Small gears in a robot's wrist slide onto keyed shaft ends. Each is clamped endwise by one M5 screw, and this washer passes the screw's force to the gear.

- Gear: bore 14 mm, with a key slot 5 mm wide that reaches 9.3 mm from the centre.
- The shaft ends 0.5 mm below the gear's face.
- Screw: M5 cap head, 8.5 mm across, tightened to about 8 kN.
- A second gear and its own washer turn at right angles close by, so stay within 22 mm diameter and 4 mm thickness.
- It runs in gear oil at up to 5,700 rpm.
- Each robot has five of these joints: 5,000 washers a year.

The washer has to bridge a 14 mm hole from an 8.5 mm screw head, so it is a small plate in bending. At 20 mm diameter it covers the key slot, whose corners lie at 9.6 mm, with 0.4 to spare.

With 3 mm of thickness, 8 kN on a lever of about 5 mm gives 6 × 8,000 × 5 / (2π × 7.25 × 3²), near 600 MPa on average over the ring. Mild steel would dish and lose the clamp, so it is tempered 42CrMo4. A 5.5 mm hole passes the screw. It is a plain ring, turned, drilled and parted from bar in one chucking. It stays bare, as it lives in oil.

The model, in build123d:

```python
"""End washer."""

import math
from build123d import *

def oblong(x0, x1, y0, y1, radius=0):
    return [(x0, y0, radius), (x1, y0, radius), (x1, y1, radius), (x0, y1, radius)]


def outline(corners):
    """A closed wire through corners (x, y) or (x, y, radius)."""
    points, path = [Vector(c[0], c[1]) for c in corners], []
    for k, (corner, point) in enumerate(zip(corners, points)):
        radius = corner[2] if len(corner) > 2 else 0
        back, on = (points[k - 1] - point).normalized(), (points[(k + 1) % len(points)] - point).normalized()
        half = math.radians(back.get_angle(on)) / 2
        leg = radius / math.tan(half)
        path.append([point + back * leg, point + (back + on).normalized() * radius * (1 / math.sin(half) - 1), point + on * leg] if radius else [point])
    sides = []
    for here, following in zip(path, path[1:] + path[:1]):
        if len(here) == 3:
            sides.append(Edge.make_three_point_arc(*here))
        if (following[0] - here[-1]).length > 1e-6:
            sides.append(Edge.make_line(here[-1], following[0]))
    return Wire(sides)


def turned(plane, profile, mode=Mode.ADD):
    """Revolves a profile of (radius, height) about a plane's normal."""
    revolve(plane * (Plane.XZ * Face(outline(profile))), Axis(plane.origin, plane.z_dir), mode=mode)


def sleeve(d, inside, length):
    with BuildPart() as piece:
        turned(Plane.XY, oblong(inside / 2, d / 2, 0, length))
    return piece.part


END_WASHER = (20, 5.5, 3)

result = sleeve(*END_WASHER)
```
